Two cone valves face each other in a pump cover, and this pin joins them so that when one shuts, the other opens.

From the middle of the bore, the seats lie at ±4 mm, and a 4 mm hole runs between them. Each cone is 3.5 mm long with a 2.00 mm bore through it, is 6.6 mm wide, and meets its seat 0.5 mm behind its nose. The noses face each other. With one cone shut, the other must stand 2 mm open. About 0.5 l/min of oil flows through the 4 mm hole round the pin.

At 210 bar, pressure on the pin's end tries to push it out of the shut cone with 66 N, and the cones must never shift. They can only be fitted from the outside, one at each end. Make it for 3,000 pumps a year, running in mineral oil.

The cones can't pass the 4 mm hole, so the pin goes in bare and has a seat for a cone at each end.

Its shoulders set the valve's travel. With 1 mm of play at each seat, a shoulder belongs at 4 + 1 - 0.5 = 4.5 mm from the middle, so the thick part is 9 mm long. Each end goes on for the cone's 3.5 mm, which makes 16 mm in all.

The middle is 2.6 mm thick. That gives the cones a shoulder to stop on and leaves 7.3 mm² for oil in the hole. The ends are 2.02 mm, 0.02 tight in the cones. One per cent of interference takes the steel past its elastic limit, so I turn the pin from 42CrMo4 bright bar as sold and don't harden it.

Small undercuts at the shoulders let the cones seat squarely, and chamfered tips start the press.

CAD program (build123d, mm):

```python
"""Shuttle pin."""

from build123d import *

SHUTTLE_HOLE = 4
SHUTTLE_SEAT_Y = 4
SHUTTLE_PIN_D, SHUTTLE_PIN_L, SHUTTLE_BORE, SHUTTLE_GRIP = 2.6, 16, 2, 0.02
SHUTTLE_D, SHUTTLE_NOSE, SHUTTLE_TRAVEL = 6.6, 3, 1  # the nose finds its seat in any attitude


def turn(*profile, mode=Mode.ADD):
    """Revolves (diameter, z) points about z."""
    with BuildSketch(Plane.XZ) as section:
        Polygon(*[(d / 2, z) for d, z in profile], align=None)
    revolve(section.sketch, Axis.Z, mode=mode)


def solid(*profile, mode=Mode.ADD):
    """The same, closed to the axis."""
    turn((0, profile[0][1]), *profile, (0, profile[-1][1]), mode=mode)


def ring(d0, d1, z, width, mode=Mode.ADD):
    turn((d0, z), (d1, z), (d1, z + width), (d0, z + width), mode=mode)


def groove(sizes, surface):
    root, start, width = sizes
    ring(root, surface, start, width, Mode.SUBTRACT)


SHUTTLE_OUTSIDE = [(d, (d - SHUTTLE_HOLE) / 2) for d in (SHUTTLE_NOSE, SHUTTLE_D)] + [(SHUTTLE_D, SHUTTLE_PIN_L / 2 - SHUTTLE_SEAT_Y - SHUTTLE_TRAVEL)]
SHUTTLE_SHOULDER = SHUTTLE_SEAT_Y + SHUTTLE_TRAVEL + SHUTTLE_OUTSIDE[0][1]
SHUTTLE_END = [(SHUTTLE_BORE - 0.3, SHUTTLE_PIN_L / 2), (SHUTTLE_BORE + SHUTTLE_GRIP, SHUTTLE_PIN_L / 2 - 0.4),
               (SHUTTLE_BORE + SHUTTLE_GRIP, SHUTTLE_SHOULDER), (SHUTTLE_PIN_D, SHUTTLE_SHOULDER)]
SHUTTLE_RELIEFS = [(SHUTTLE_BORE - 0.2, z, 0.5) for z in (SHUTTLE_SHOULDER, -SHUTTLE_SHOULDER - 0.5)]

with BuildPart() as part:
    solid(*[(d, -z) for d, z in SHUTTLE_END], *SHUTTLE_END[::-1])
    for sizes in SHUTTLE_RELIEFS:
        groove(sizes, SHUTTLE_PIN_D)

result = part.part
```
